A robot's suction cup has to stand out from its gripper so that it can reach into a lathe. The part wanted here is bolted by its end to a flat bracket, with two M4 screws 10.8 mm apart that reach 10 mm into it, and holds the cup's stem square to itself, 85 mm from the bracket; the stem has an M10 × 1 thread up to 20 mm long and takes its vacuum fitting from behind, so the hole must be open on both sides. The cup is Ø78, its face lies 90 mm from the part's centre line, and it may be loaded with 50 N in any direction, in coolant mist; 4,000 a year.

A plain square bar does this job: a flat side for the stem's shoulder, and a square end for the bracket. It is sawn from 19.05 mm stock of 6061-T6, faced, rounded along its edges with a 1 mm cutter, drilled, tapped and powder coated with its threads plugged.

The load is small. At the bracket it makes 50 N × √(85² + 90²) mm = 6.2 Nm, and the bar sees 6,200 ÷ 1,150 = 5 MPa. The stem's thread needs the thickness: 19 mm leaves 4.5 mm beside an M10 hole and gives a long thread.

The two M4 screws sit on the centre line. Prised over the bar's edge, they share 6,200 ÷ 9.5 = 650 N, which is easy for M4. Their threads are 12 mm deep for 10 mm of screw.

The bar is 98 mm long. It ends 13 mm past the stem, well inside the cup's 39 mm radius, so it never leads the way into the lathe.

The robot is a collaborative one: people work beside it and can be struck by the bar, and sharp edges could cut them. So its four long edges and those of its free end are rounded to 1 mm, which also helps the coating to cover them. That leaves 17 mm of flat on each side, enough for the stem's Ø12 shoulder. The edges at the bracket lie against it and stay square.

CAD program (FreeCAD, mm):

```python
"""Cup bar."""

import math
import FreeCAD as App
import Part
from FreeCAD import Vector

PITCH = {2: 0.4, 2.5: 0.45, 3: 0.5, 4: 0.7, 5: 0.8, 6: 1, 8: 1.25}
BAR = 19.05
BAR_LENGTH = 98
BAR_ROUND = 1  # on the edges that can strike a person
BAR_SCREWS = (-5.4, 5.4)
BAR_TAP = 12
STEM_AT = 85
STEM_THREAD = 10


def tan(degrees):
    return math.tan(math.radians(degrees))


def tap_drill_depth(d, depth):
    return depth + 2 * PITCH[d]


def tap(shape, places, d, depth):
    """Blind threads, with the tap drill's run-out and point."""
    core, deep = (d - PITCH[d]) / 2, tap_drill_depth(d, depth)
    for place in places:
        thread = Part.makeCylinder(d / 2, depth, place)
        run_out = Part.makeCylinder(core, deep, place)
        point = Part.makeCone(core, 0, core * tan(20), place + Vector(0, 0, deep))
        shape = shape.cut(thread.fuse([run_out, point]))
    return shape


STEM_SEAT = Vector(0, -BAR / 2, STEM_AT)

part = Part.makeBox(BAR, BAR, BAR_LENGTH, Vector(-BAR / 2, -BAR / 2, 0))
edges = [e for e in part.Edges if e.CenterOfMass.z > 1]  # all but the four at the bracket
part = part.makeFillet(BAR_ROUND, edges)
part = tap(part, [Vector(x, 0, 0) for x in BAR_SCREWS], 4, BAR_TAP)
part = part.cut(Part.makeCylinder(STEM_THREAD / 2, BAR, STEM_SEAT, Vector(0, 1, 0)))

result = part.removeSplitter()
Part.show(result)
```
